- Grips three leads at the outer end of a drone's arm tube, so that vibration can't chafe them or tug at the motor's plug.
- Tube: 33 mm bore. The bush sits just inside its end; inward there is free length.
- Leads: two of 4.5 mm, 4.6 mm to the left and right of the centre, and one of 2.5 mm between them. All three lie 10.7 mm below the tube's axis.
- A 4 mm screw stands up through the tube's floor, 3.5 mm from the end. Its tip is 15 mm below the axis.
- The leads are already in the tube when the bush goes on, so they can't be threaded through closed holes.
- Some spray and dust get in; 1,200 a year.

Since the leads are already in place, the bush has to open. One slit runs from the far lead's hole through the other two and out at the rim. The leads are laid in, and the tube closes the slit: the bush is 33.6 mm across in a 33 mm bore.

The holes are 0.3 mm smaller than the leads, so each one is gripped. 1.4 mm of rubber stays between neighbouring holes.

A 5 mm wide notch from below clears the screw by 0.5 mm on each side. It ends 14.8 mm under the axis, just above the screw's tip, and leaves 3 mm under the middle lead. The screw standing in it also keeps the bush from turning.

Flat EPDM sheet, 6 mm thick, can be laser cut with holes, slit and notch in one go, without a mould.

CAD program (build123d, mm):

```python
"""Lead bush. x lies across the arm and y up. It opens along its slit to take the three leads."""

from build123d import *

LEAD_Y = 4.6
LEAD_Z = -10.7
LEAD_BUSH, BUSH_SLIT, BUSH_NOTCH = (33.6, 6), 0.3, (5, 14.8)  # the tube's end squeezes it shut on the leads; the notch clears the screw
POWER_D = 4.5
SIGNAL_D = 2.5
LEAD_GRIP = 0.3
CUT = Mode.SUBTRACT

r = LEAD_BUSH[0] / 2
with BuildPart() as bush:
    with BuildSketch():
        Circle(r)
        for x, d in ((-LEAD_Y, POWER_D), (0, SIGNAL_D), (LEAD_Y, POWER_D)):
            with Locations((x, LEAD_Z)):
                Circle((d - LEAD_GRIP) / 2, mode=CUT)
        with Locations((-LEAD_Y, LEAD_Z)):
            Rectangle(2 * r, BUSH_SLIT, align=(Align.MIN, Align.CENTER), mode=CUT)
        with Locations((0, -BUSH_NOTCH[1])):
            RectangleRounded(BUSH_NOTCH[0], r, 0.5, align=(Align.CENTER, Align.MAX), mode=CUT)
    extrude(amount=LEAD_BUSH[1])

result = bush.part
```
